The reducer that tilts a welding robot's wrist sits in a round recess in the forearm, and leaves a deep groove round itself in which spatter would collect. Fill that groove. Heights are from the recess's floor.

- Recess: Ø98, 17 mm deep.
- Reducer: flange Ø95 × 8 mm on the floor; its body, Ø74, rises to 16 mm.
- Twelve M3 screws on an 84 mm circle clamp the flange to the forearm and carry 56 N m at most. They may also hold this part.
- The wrist turns just above, its nearest face at 17 mm. Nothing may stand higher than the recess's mouth, screw heads included.
- Yearly need: 1,500.

The groove is 12 mm wide and 9 mm deep above the flange. One turned ring of 6061 fills it, held by the screws that are there anyway.

It is 8 mm thick, so its top lies at 16 mm, level with the reducer's body and 1 mm below the turning wrist. The bore is Ø74.2 and the outside Ø97. That leaves 0.1 mm round the body and 0.5 mm to the recess, so the ring drops in and centres on the reducer.

Twelve Ø3.4 holes are counterbored Ø6.5 × 4 mm. The 3 mm heads end 1 mm below the ring's face, and 4 mm of aluminium stays under each. The joint still works through friction under the flange: 56 N m on a 42 mm radius is 111 N a screw, little for an M3.

The four turned edges are chamfered 0.5 mm.

CAD program (build123d, mm):

```python
"""J5 ring. z = 0 is its underside, which lies on the reducer's flange, 8 mm above the recess's floor."""

import math
from collections import namedtuple
from build123d import *

Bolts = namedtuple("Bolts", "name plane points d length grip through", defaults=[0])  # plane: the tapped face
Wave = namedtuple("Wave", "size od flange pcd screw body depth out out_d out_holes out_screw bore shaft hub hub_pcd end grams ratio rated peak tilt drag")


def top(z, x=0, y=0):
    return Plane((x, y, z), (1, 0, 0), (0, 0, 1))


def far(y, x=0, z=0):
    return Plane((x, y, z), (1, 0, 0), (0, -1, 0))


def back(plane, along=0):
    """The plane that lies so far along this one's normal and faces the other way."""
    return Plane(plane.origin + plane.z_dir * along, plane.x_dir, -plane.z_dir)


def near(y, x=0, z=0):
    return back(far(y, x, z))


def polar(radius, angle):
    return radius * math.cos(math.radians(angle)), radius * math.sin(math.radians(angle))


def ring(pcd, count, start=0):
    return tuple(polar(pcd / 2, start + 360 * k / count) for k in range(count))


FOREARM_LENGTH = 637
LEAD = 0.5
CLEAR = {3: 3.4, 4: 4.5, 5: 5.5, 6: 6.6, 8: 9, 10: 11, 12: 13.5, 16: 18}
SINK = {3: 6.5, 4: 8, 5: 9.5, 6: 11, 12: 20}
J5_WAVE = Wave(20, 95, 8, 84, 3, 74, 25.5, 19, 62, ring(46, 8, 22.5), 4, 21, 26, 34, 27.5, 31.5, 1330, 50, 25, 56, 187, 0.21)
J5_SEAT = near(-67, FOREARM_LENGTH)
J5_CASE_BOLTS = Bolts("J5 case", J5_SEAT, ring(J5_WAVE.pcd, 12), 3, 20, J5_WAVE.flange + 4)
J5_RING_THICK = 8
J5_RING_SECTION = ((J5_WAVE.body / 2 + 0.1, 0, LEAD), (48.5, 0, LEAD), (48.5, J5_RING_THICK, LEAD), (J5_WAVE.body / 2 + 0.1, J5_RING_THICK, LEAD))


def chamfered(section):
    """The corners of a turned section with their chamfers cut."""
    points = []
    for k, (r, z, *size) in enumerate(section):
        for other in (section[k - 1], section[(k + 1) % len(section)]) if size else ():
            part = size[0] / math.hypot(other[0] - r, other[1] - z)
            points.append((r + (other[0] - r) * part, z + (other[1] - z) * part))
        if not size:
            points.append((r, z))
    return points


def turned(section, mode=Mode.ADD):
    with BuildSketch(Plane.XZ) as half:
        Polygon(*chamfered(section), align=None)
    revolve(half.sketch, Axis.Z, mode=mode)


def rods(plane, d, height, points=((0, 0),)):
    return [Solid.make_cylinder(d / 2, abs(height), Plane(plane.from_local_coords((u, v, min(height, 0))), plane.x_dir, plane.z_dir))
            for u, v in points]


def remove(*solids):
    add(list(solids), mode=Mode.SUBTRACT)


def holes(plane, d, depth, points=((0, 0),)):
    remove(*rods(plane, d, -depth, points))


def screw_holes(plane, d, depth, points, sunk=0):
    holes(plane, CLEAR[d], depth, points)
    if sunk:
        holes(plane, SINK[d], sunk, points)


with BuildPart() as guard:
    turned(J5_RING_SECTION)
    screw_holes(top(J5_RING_THICK), 3, J5_RING_THICK, J5_CASE_BOLTS.points, J5_RING_THICK / 2)

result = guard.part
```
